- Hood that keeps a small coil's stray field away from magnetic position sensors nearby.
- Datum, mm: the core's pole faces, z up along the legs; x across the core's width, y across its thickness.
- Coil: x −1.2 to 7.7, y ±4.2, z 2 to 13.
- Core: x ±5, y ±1.5, up to z 17.
- Pocket round them: x ±8, y ±5, corners of 2.6 radius, floor at z 2, open at the top. Its shallowest version ends at z 19.
- It goes in last, from the open end, and is bonded.
- Load: under 2 g; 1 N at 50 g. Vacuum, 4 K.
- 16 a year.

The pocket leaves 0.8 mm between coil and wall, so the hood has to be thin sheet. I use electrical steel M400-50A, 0.5 mm thick, cut by laser as a plain strip and formed over a mandrel into a U. Nickel plating keeps rust off.

Across y it measures 9.7 mm. That leaves 0.15 mm on each side for epoxy in the pocket and 0.15 mm to the coil. The sides stop at z 2.5, half a millimetre above the floor, and the top is at 18.5, just inside the shallowest pocket. The bends are 0.5 mm inside.

Its length is 10.4 mm, or 5.2 mm each way. That keeps it clear of the pocket's corner radii, which begin 8 − 2.6 = 5.4 mm from the middle. The price is that the outer 2.5 mm of the coil stays uncovered.

The part in FreeCAD (millimetres):

```python
"""Coil shield. Soft magnetic hood over a coil, placed from the core's poles"""

import FreeCAD as App
import Part
from FreeCAD import Vector

SHEET_T = 0.5
COIL_POCKET = (16, 10)
POTTING = 0.15  # epoxy between each side of the hood and the pocket's wall
SHIELD_W, SHIELD_Z, SHIELD_R = 10.4, (2.5, 18.5), 0.5


def block(half, z, r):
    """A block of the shield's width over y = -half..half and the range z, its top edges along x rounded."""
    box = Part.makeBox(SHIELD_W, 2 * half, z[1] - z[0], Vector(-SHIELD_W / 2, -half, z[0]))
    edges = [e for e in box.Edges
             if abs(e.CenterOfMass.x) < 0.01 and e.CenterOfMass.z > z[1] - 0.01]
    return box.makeFillet(r, edges)


SHIELD_HALF = COIL_POCKET[1] / 2 - POTTING

shield = block(SHIELD_HALF, SHIELD_Z, SHIELD_R + SHEET_T)
shield = shield.cut(block(SHIELD_HALF - SHEET_T, (0, SHIELD_Z[1] - SHEET_T), SHIELD_R))

result = shield.removeSplitter()
Part.show(result)
```
